Two lift screws stand 160 mm each side of a robot's centreline and press down on its base plate with up to 5 kN each when the load leans back. This wall stands across the plate about 40 mm behind them and carries that force to the side walls, 266 mm each side of centre, which hold the suspension's pivots. It is joined to all three.

The screws' housings end 5.5 mm ahead of the wall, and the lowered carrier's deck is 121 mm above the plate. A roller chain 13.5 mm high runs through the wall 43 mm above the plate, 124 mm left and 150 mm right of centre, at a slant. Cables pass in bought grommets for 60 x 26 mm slots: one 22 mm up on the right, and one 85 mm up on each side, all 82 mm from centre. Needed: 800 a year.

The wall is a beam on edge, so height does the work: 110 mm, which leaves 11 mm under the carrier. It is 8 mm S355, laser cut with all its openings.

Between the screws the bending moment is 5 kN × 106 mm = 530 N m. The weakest section is 82 mm right of centre, where two cable slots lie one above the other and leave 58 mm of steel. Its section modulus is about 8,000 mm³, so the stress is 66 MPa even without help from the base plate.

The chain's openings are 50 mm wide because it crosses at a slant, and 26 mm high, which leaves 6 mm above and below it.

Tabs of 30 mm, 225 mm each side of centre, locate the wall in the base plate. The lower corners are cut off by 7 mm, so that the weld between side wall and base plate can pass.

CAD program (FreeCAD, mm):

```python
"""Cross wall. It takes the two rear screws' load to the rockers' pivots."""

import FreeCAD as App
import Part
from FreeCAD import Vector

BASE_TOP = 35
THICK_T = 8
WALL_Y = 266
CROSS_X = 133
CROSS_TOP = 145
TAB_L = 30
TAB_H = 5
CROSS_TABS = (-225, 225)
CHAIN_Z = 78
CABLE_WAY, WAY_Y, WAY_Z, WHEEL_LEAD_Z = (60, 26), 82, 57, 120


def tabs(places, length=TAB_L):
    return [Part.makeBox(length, 2 * TAB_H, THICK_T, Vector(p - length / 2, -TAB_H, 0)) for p in places]


def mirrored(half):
    """An outline of (x, y) and its other half."""
    return half + [(-x, y) for x, y in half[::-1]]


def slot(x, y, length, width):
    """A slot of the plate's thickness, centred at (x, y), with its overall length along x."""
    r = width / 2
    c = length / 2 - r
    a, b = Vector(x - c, y - r, 0), Vector(x + c, y - r, 0)
    d, e = Vector(x + c, y + r, 0), Vector(x - c, y + r, 0)
    wire = Part.Wire([
        Part.LineSegment(a, b).toShape(),
        Part.Arc(b, Vector(x + c + r, y, 0), d).toShape(),
        Part.LineSegment(d, e).toShape(),
        Part.Arc(e, Vector(x - c - r, y, 0), a).toShape(),
    ])
    return Part.Face(wire).extrude(Vector(0, 0, THICK_T))


def rounded_box(x, y, length, width, r):
    """A box of the plate's thickness, centred at (x, y), with round upright edges."""
    box = Part.makeBox(length, width, THICK_T, Vector(x - length / 2, y - width / 2, 0))
    return box.makeFillet(r, [e for e in box.Edges if e.BoundBox.ZLength > THICK_T / 2])


WELD_RELIEF = 7
CABLE_WAYS = {CROSS_X: [(WAY_Y, WAY_Z), (-WAY_Y, WHEEL_LEAD_Z), (WAY_Y, WHEEL_LEAD_Z)]}


def web(x, top, tab_places):
    """A plate that spans from side wall to side wall at x, with its cable ways; y = 0 is the top of the base plate, and top is its right upper edge."""
    outline = mirrored([(WALL_Y - WELD_RELIEF, 0), (WALL_Y, WELD_RELIEF)] + [(y, z - BASE_TOP) for y, z in top])
    points = [Vector(px, py, 0) for px, py in outline]
    plate = Part.Face(Part.makePolygon(points + points[:1])).extrude(Vector(0, 0, THICK_T))
    plate = plate.fuse(tabs(tab_places)).removeSplitter()
    return plate.cut([slot(y, z - BASE_TOP, *CABLE_WAY) for y, z in CABLE_WAYS[x]])


CHAIN_WAYS, CHAIN_WAY_H = (-124, 150), 26

part = web(CROSS_X, [(WALL_Y, CROSS_TOP)], CROSS_TABS)
part = part.cut([rounded_box(y, CHAIN_Z - BASE_TOP, 50, CHAIN_WAY_H, 8) for y in CHAIN_WAYS])

result = part
Part.show(result)
```
